Behind a motor runs a bare fan, 152 mm across, which needs a guard that also turns its air forward along the motor's fins. Measure backward from the plane of the four fixing screws: the fan runs from 23.5 to 56.5 mm. The M4 screws go radially into four ears, 90° apart, whose tips lie at 90 mm radius and which reach from 5.5 mm in front of the plane to 5.5 behind. Air leaves forward between the guard and a collar of 74.5 mm radius, from which the ears stand out, 16 mm wide at the root and 11 mm at the tip. No inlet opening may pass a 12 mm finger. The guard may reach 90 mm back and 100 mm from the axis, stands in a damp plant room and gets knocked; 20,000 a year.

A deep-drawn cup of 1 mm DC01 steel, painted, takes knocks and suits the volume. The body is 177 mm across, which leaves 11.5 mm round the fan. The mouth widens to 183 mm to go over the ears, and the 4.5 mm screw holes lie in that rim. A rim 180 mm across inside would be exactly the size across the ears, which leaves no room for paint or for the spread of drawn and cast sizes. This one is 181 mm inside, so that it slips on with 0.5 mm all round; the screws then pull it onto the ears. The back tapers to 155 mm and stands 75.5 mm behind the screws, which keeps the grille 18 mm from the blades.

The grille has 112 square holes of 8 mm, well under a finger's 12, with 2.5 mm bars between them. Their open area is about 7,100 mm², close to the ring left at the mouth once the ears are taken off, so neither end throttles the other. Corner radii are 3 mm or more, so that the sheet draws without tearing. The holes are pierced after drawing, which would otherwise distort them.

CAD program (CadQuery, mm):

```python
"""Fan cover. z runs forward along the motor's axis, and the plane of the four fixing screws lies at z = -149.5."""

from math import cos, hypot, radians, sin
import cadquery as cq

M4_CLEAR = 4.5
EAR_FRONT = -144
COVER_R, RIM_R, RIM_END, COVER_KNEE, COVER_BACK, COVER_BACK_R, COVER_T = 88.5, 91.5, -155, -200, -225, 77.5, 1  # the rim clears the ears by 0.5
COVER_SCREW_Z = -149.5
GRILLE_R, GRILLE_HOLE, GRILLE_PITCH = 68, 8, 10.5


def section(*corners):
    """Half a section through the axis, with corners (r, z) or (r, z, radius)."""
    points = [c[:2] for c in corners]
    sketch = cq.Sketch().polygon(points + points[:1])
    for r, z, radius in (c for c in corners if len(c) == 3):
        sketch = sketch.reset().vertices(cq.selectors.NearestToPointSelector((r, z, 0))).fillet(radius)
    return sketch.reset()


def polar(r, angle, z=0):
    return cq.Vector(r * cos(radians(angle)), r * sin(radians(angle)), z)


ROD_ANGLES = [45 + 90 * k for k in range(4)]


def cover_form():
    """The outside of the fan cover as a solid."""
    profile = section((0, COVER_BACK), (COVER_BACK_R, COVER_BACK, 5), (COVER_R, COVER_KNEE, 12), (COVER_R, RIM_END - 4.5, 3),
                      (RIM_R, RIM_END - 1, 4), (RIM_R, EAR_FRONT), (0, EAR_FRONT))
    return cq.Workplane("XZ").placeSketch(profile).revolve(360, (0, 0, 0), (0, 1, 0))


GRILLE_STEPS = [(k - 5.5) * GRILLE_PITCH for k in range(12)]
GRILLE = [(x, y) for x in GRILLE_STEPS for y in GRILLE_STEPS
          if hypot(abs(x) + GRILLE_HOLE / 2, abs(y) + GRILLE_HOLE / 2) < GRILLE_R]

cover = cover_form().faces(">Z").shell(-COVER_T)

grille = cq.Sketch().push(GRILLE).rect(GRILLE_HOLE, GRILLE_HOLE).reset().vertices().fillet(1).reset()
cover = cover.cut(cq.Workplane("XY", origin=(0, 0, COVER_BACK)).placeSketch(grille).extrude(COVER_T))

for a in ROD_ANGLES:
    inward = cq.Plane(origin=polar(RIM_R, a, COVER_SCREW_Z), normal=polar(-1, a))
    cover = cover.cut(cq.Workplane(inward).circle(M4_CLEAR / 2).extrude(2 * COVER_T))

result = cover
```
